In a flat motor with its rotor outside, one piece must join the shaft to the magnet ring. Heights are from the hub's rear end.

- Shaft: 7.04 mm press seat with two flats 5.47 apart, height 0 to 6. At 6 stands a bearing's inner ring, 10 mm across.
- Magnet ring: steel tube, 84 bore, 87 outside, starting at 4.
- Inside it 42 magnets, 5 wide and 1.6 thick, from 6 up. They must be evenly spaced as they are glued.
- Stator between: 80 mm across; its coils start at about 4.8.
- A carrier 35 mm across ends at 4.3, with a 12.6 mm hole for the hub.
- Round the carrier, the fixed tube that bears the stator, 41 bore and 57 outside, ends at 4.
- Rear housing: 16 mm hole round the hub, a boss up to 1.1, and a rim of 85 bore up to 2.7.
- Peak torque 3.33 Nm; low inertia wanted.
- 1,500 a year.

Low inertia and a thin web point to 7075-T6. The hub's hole is drilled 5.4 mm, then broached to its flats, 5.5 apart, and to the two 7 mm arcs that seat on the shaft. The ring's spigot is turned after that, with the disc on an arbor that fits those arcs, so the magnets run true to the shaft.

The web is 1.7 mm thick, from 1.6 to 3.3, which leaves 0.5 mm to the housing's boss and 0.7 mm to the stator's tube. Six windows leave spokes 6 mm wide. If each spoke took its sixth of the torque purely in bending, the stress would be 555/10.2 = 54 MPa.

The hub is 6 mm long. Its 10 mm nose passes the carrier's hole and stops on the bearing's inner ring, which sets the rotor's height.

At the rim, an 83.94 mm spigot centres the steel tube for bonding. Its front edge is cut into a comb of 42 slots, 5.1 mm wide and 1 mm deep. They space the magnets without a separate jig. The rim's back is coned to clear the housing's rim.

The model, in CadQuery:

```python
"""Rotor disc. The hub's rear end, from which the brief counts heights, lies at z = 13."""

from math import asin, cos, degrees, hypot, radians, sin
import cadquery as cq

EDGE, LEAD_IN = 0.2, 0.4  # broken edges; chamfers of seats and spigots
BOND = 0.06
Z_STACK = 19.5
Z_GEARS = 24
ROTOR_BEARING = (8, 16, 5, 10, 14)  # 688Z
Z_ROTOR_BEARING = Z_GEARS - ROTOR_BEARING[2]
STATOR_D = 80
STACK_H = 6
POLES, AIR_GAP, MAGNET_T, MAGNET_W, MAGNET_L, YOKE_T = 42, 0.4, 1.6, 5, 7, 1.5
MAGNET_BORE = STATOR_D + 2 * AIR_GAP
YOKE_BORE = MAGNET_BORE + 2 * MAGNET_T
ROTOR_D = YOKE_BORE + 2 * YOKE_T
Z_MAGNET = Z_STACK + (STACK_H - MAGNET_L) / 2
Z_HUB, Z_DISC, Z_LEDGE, Z_DISH, Z_YOKE = 13, 14.6, 16.2, 16.3, 17
HUB_D, HUB_BORE, HUB_FLAT, DISC_BACK_D, DISC_LEDGE_D = 14, 7, 2.75, 82, 84.8
NOSE_D, Z_HUB_END = ROTOR_BEARING[3], Z_ROTOR_BEARING  # the hub stops on the rotor bearing's inner ring
HUB_MOUTH = HUB_BORE + 2 * LEAD_IN
Z_COMB, MAGNET_SLOT_W = Z_MAGNET + 1, MAGNET_W + 0.1  # the comb that spaces the magnets
SPOKES, SPOKE_W, DISC_WINDOW, WINDOW_R = 6, 6, (14, 38), 3.5


def polar(radius, angle):
    return radius * cos(radians(angle)), radius * sin(radians(angle))


def chamfered(corners):
    """Points of an outline; a third number chamfers that corner."""
    points = []
    for k, (u, v, *size) in enumerate(corners):
        if not size:
            points.append((u, v))
            continue
        for a, b, *_ in (corners[k - 1], corners[(k + 1) % len(corners)]):
            share = size[0] / hypot(a - u, b - v)
            points.append((u + (a - u) * share, v + (b - v) * share))
    return points


def half_section(*corners):
    """Outline of a turned shape from its corners (diameter, z, chamfer)."""
    return cq.Workplane("XZ").polyline(chamfered([(d / 2, *rest) for d, *rest in corners])).close()


def window_cutter(radii, count, spoke, height):
    """One of the windows between spokes, about +x."""
    inner, outer = radii
    inner_angle, outer_angle = (180 / count - degrees(asin(spoke / 2 / r)) for r in radii)
    return (
        cq.Workplane("XY")
        .moveTo(*polar(inner, inner_angle))
        .threePointArc((inner, 0), polar(inner, -inner_angle))
        .lineTo(*polar(outer, -outer_angle))
        .threePointArc((outer, 0), polar(outer, outer_angle))
        .close()
        .extrude(height)
        .edges("|Z")
        .fillet(WINDOW_R)
    )


def hub_cutter(height):
    """Bore of the hub, with two driving flats."""
    flats = cq.Workplane("XY").rect(HUB_D, 2 * HUB_FLAT).extrude(height)
    return cq.Workplane("XY").circle(HUB_BORE / 2).extrude(height).intersect(flats)


spigot = YOKE_BORE - BOND
disc = half_section(
    (0, Z_HUB), (HUB_D, Z_HUB, EDGE), (HUB_D, Z_DISC), (DISC_BACK_D, Z_DISC), (DISC_LEDGE_D, Z_LEDGE), (ROTOR_D, Z_LEDGE, EDGE),
    (ROTOR_D, Z_YOKE), (spigot, Z_YOKE), (spigot, Z_COMB, LEAD_IN), (MAGNET_BORE, Z_COMB), (MAGNET_BORE, Z_DISH),
    (NOSE_D, Z_DISH), (NOSE_D, Z_HUB_END), (HUB_MOUTH, Z_HUB_END), (0, Z_HUB_END - HUB_MOUTH / 2),
).revolve(360, (0, 0, 0), (0, 1, 0))

disc = disc.cut(hub_cutter(Z_MAGNET))
window = window_cutter(DISC_WINDOW, SPOKES, SPOKE_W, Z_MAGNET)
for k in range(SPOKES):
    disc = disc.cut(window.rotate((0, 0, 0), (0, 0, 1), k * 360 / SPOKES))

magnet_slots = (
    cq.Workplane("XY", origin=(0, 0, Z_MAGNET))
    .polarArray((MAGNET_BORE + YOKE_BORE) / 4, 0, 360, POLES)
    .rect(2 * MAGNET_T, MAGNET_SLOT_W)
    .extrude(Z_COMB - Z_MAGNET)
)
result = disc.cut(magnet_slots)
```
